On the rear face of a motor-driven instrument drawer, one part must end the 150 mm opening stroke, trip two optical switches and carry the drawer's earth lead; 800 a year, indoors. In mm right of the middle, up from the base and back from that face, the drawer has M4 threads at -5 and 48 and an earth thread at 10, all 37 up, and its underside is 31 up; the fixed block to stop on spans 47 to 74 right, is 18 high, and meets the plane of the drawer's rear face at full stroke with 18 N. The switches' slots, at -20, are 3.2 wide and run from 3.5 to 11 up: one beam is 10.95 back with the drawer shut and must break 0.8 before that, the other is 5.75 back with it open and must break 1.5 before; the lead's clip needs an M4 thread at 20, 10 up and 10 back.

Stop, flag and clip shelf all hang from the same rear face, so I make them as one piece of 1.5 mm galvanised steel, laser cut and bent.

The main plate reaches down to 12 mm above the base and so overlaps the block by 6 mm. The contact is about 22 mm below the screws. If only the 20 mm of sheet beside the screw hole resisted, 18 N would give 18 x 22 / (20 x 1.5² / 6) = 53 MPa, well within mild steel.

At the left the plate turns back into a leg with a flag below it. The flag spans 4.25 to 11.75 mm behind the drawer. Its rear edge breaks the shut switch 0.8 mm early, and its front edge the open switch 1.5 mm early, so one flag serves both. It has 0.85 mm of air each side in the slots and 2 mm below.

A shelf, bent back from the plate, carries the lead's clip. Its hole is 5.4 mm, for an M4 clinch nut, as the sheet is too thin for a good thread.

The model, in build123d:

```python
"""Tail stop, drawn with the drawer shut: x runs right from the middle, y back and z up; the drawer's rear face is at y = 86 and the top of the base at z = 13."""

from build123d import *

SHEET = 1.5
TRAY_L = 200
TRAY_T = 12
TRAY_Z = 44
TRAY_Y = -14
TRAY_REAR = TRAY_Y + TRAY_L / 2
TAIL_X, TAIL_Z, TAIL_SCREWS = (-20, 70), 25, [(x, TRAY_Z + TRAY_T / 2) for x in (-5, 48)]
FLAG_Y = TRAY_REAR + 8
FLAG_L = 7.5
TRAY_EARTH = (10, TRAY_Z + TRAY_T / 2)
CLIP_REACH = 10
SHELF_W, SHELF_Z, SHELF_CLIP = 23, TAIL_Z - 2, (TRAY_EARTH[0] + CLIP_REACH, TRAY_REAR + 10)
CLEAR = {3: 3.4, 4: 4.5, 5: 5.5, 6: 6.6}
CLINCH_HOLE = {3: 4.2, 4: 5.4}
HIGH = (Align.CENTER, Align.CENTER, Align.MAX)


def across(y):
    """The upright plane at y: a sketch on it is in x and z, and its normal points to the front."""
    return Plane.XZ.offset(-y)


def folded(plane, points, thickness, length):
    """Sheet along a centre line, bent to an inside radius of one thickness."""
    with BuildPart() as sheet:
        with BuildSketch(plane):
            with BuildLine():
                FilletPolyline(*points, radius=1.5 * thickness)
            trace(line_width=thickness)
        extrude(amount=length, dir=plane.z_dir)
    return sheet.part


y = TRAY_REAR + SHEET / 2
with BuildPart() as stop:
    add(folded(Plane.XY.offset(TAIL_Z), [(TAIL_X[1], y), (TAIL_X[0], y), (TAIL_X[0], y + 11)], SHEET, TRAY_Z + TRAY_T - TAIL_Z))
    with Locations((TAIL_X[0], FLAG_Y, TAIL_Z)):  # flag for the drawer's switches
        Box(SHEET, FLAG_L, 6.5, align=HIGH)
    z = SHELF_Z - SHEET / 2  # shelf for the earth lead's clip
    add(folded(Plane.YZ.offset(SHELF_CLIP[0] + 8 - SHELF_W), [(y, TAIL_Z + 3), (y, z), (SHELF_CLIP[1] + 7.5, z)], SHEET, SHELF_W))
    with Locations((*SHELF_CLIP, z)):
        Hole(CLINCH_HOLE[4] / 2, SHEET)
    with Locations([across(y) * Pos(p) for p in TAIL_SCREWS + [TRAY_EARTH]]):
        Hole(CLEAR[4] / 2, SHEET)

result = stop.part
```
